A slide pushes screws off a track in front of a feeder's panel. This part carries the slide's air cylinder. x runs from the cylinder's face toward the slide, y forward from the panel, z down from the track plate.
- Panel: M3 screws from behind at x = 4, z = 11.5 and 29.
- Track plate, lying on top: M3 screws at x = 4, y = 8.5 and 29.
- Cylinder: 25 mm square, axis at y = 18.5, z = 9.5, M3 screws on a 16 mm square. It pushes with 113 mm² x 0.6 MPa = 68 N. Its rod carries a 6.5 mm button, which enters through this part.
- The resting slide reaches back to x = 5.1, over y = 12.85 to 24.15, down to z = 13.15.
- The next block starts at x = 8.5.
- An optical sensor at x = 40.5, range 20 mm, looks here along y = 16, z = 3.6 and mustn't respond.
- 1,200 a year.

Cylinder, track plate and panel meet here on three faces that must be square to each other, so I mill the cheek from 6061 flat bar. It is 8 mm thick, which fits the 8.5 mm of room and leaves 2.5 mm of metal on both sides of the M3 threads in its edges.

A pocket 3.5 mm deep, open at the top, takes the slide's end with 0.6 mm to spare. The rod's hole is 7 mm, so the 6.5 mm button passes when the cylinder is fitted.

Only the cylinder's two lower screws are used. The upper ones would lie 1.5 mm below the top edge, where a 3 mm thread breaks out. As the thrust acts above them, the two hold 68 x 12.5 / 4.5 = 189 N, or 94 N each, which M3 in aluminium bears easily.

The part is anodised black. The sensor looks at the pocket's floor from 36 mm, beyond its range, and a dark face returns little light.

The model, in CadQuery:

```python
"""Cylinder cheek.

The origin isn't the brief's: x runs toward the slide from the middle of the thickness,
y back toward the panel from 16 mm in front of it, and z up from the track plate's upper face, 4 mm above the cheek.
"""

import math
import cadquery as cq

PITCH, TAP_RUN_OUT = {1.6: 0.35, 2: 0.4, 2.5: 0.45, 3: 0.5, 4: 0.7, 5: 0.8}, 2  # ISO metric coarse; pitches of core hole under a blind thread
POCKET_Y = -16
ESC_BACK = -POCKET_Y
CHEEK_T = 8
CHEEK_FRONT = -17
CHEEK_LOW = -39.5
CHEEK_SCREW_Z, TRACK_SCREW_Y = (-15.5, -33), (-13, 7.5)
TRACK_T = 4
SLIDE_Y = (-8.2, 3.2)
SLIDE_LOW = -17.2
ROD_HOLE = 7
TAIL_ROOM = 3.5
PUSHER_AXIS = (sum(SLIDE_Y) / 2, -13.5)
PUSHER_HOLES = 16
PUSHER_SCREWS = [(PUSHER_AXIS[0] + k * PUSHER_HOLES / 2, PUSHER_AXIS[1] - PUSHER_HOLES / 2) for k in (-1, 1)]


def block(xs, ys, zs):
    size = [b - a for a, b in (xs, ys, zs)]
    return cq.Workplane("XY").box(*size, centered=False).translate((xs[0], ys[0], zs[0]))


def drill(points, d):
    """Holes across the cheek, at (y, z)."""
    return cq.Workplane("YZ", origin=(-CHEEK_T / 2, 0, 0)).pushPoints(points).circle(d / 2).extrude(CHEEK_T)


def tapped(d, depth):
    """A blind thread down from the origin, with the core hole under it."""
    core = (d - PITCH[d]) / 2
    core_depth = depth + TAP_RUN_OUT * PITCH[d]
    return (
        cq.Workplane("XZ")
        .polyline([
            (0, 0),
            (d / 2, 0),
            (d / 2, -depth),
            (core, -depth),
            (core, -core_depth),
            (0, -core_depth - rise(core, 31)),
        ])
        .close()
        .revolve(360, (0, 0, 0), (0, 1, 0))
    )


def about(middle, size):
    return middle - size / 2, middle + size / 2


def rise(run, angle):
    return run * math.tan(math.radians(angle))


def cheek():
    body = block(about(0, CHEEK_T), (CHEEK_FRONT, ESC_BACK), (CHEEK_LOW, -TRACK_T))
    back_screw = tapped(3, 7.5).rotate((0, 0, 0), (1, 0, 0), -90)
    for z in CHEEK_SCREW_Z:
        body = body.cut(back_screw.translate((0, ESC_BACK, z)))
    track_screw = tapped(3, 5)
    for y in TRACK_SCREW_Y:
        body = body.cut(track_screw.translate((0, y, -TRACK_T)))
    return body


# room for the slide's tail
tail_room = (
    block((CHEEK_T / 2 - TAIL_ROOM, CHEEK_T / 2), (SLIDE_Y[0] - 0.8, SLIDE_Y[1] + 0.8), (SLIDE_LOW - 0.8, 0))
    .edges("|X")
    .fillet(2.2)
)

result = (
    cheek()
    .cut(tail_room)
    .cut(drill([PUSHER_AXIS], ROD_HOLE))
    .cut(drill(PUSHER_SCREWS, 3))
)
```
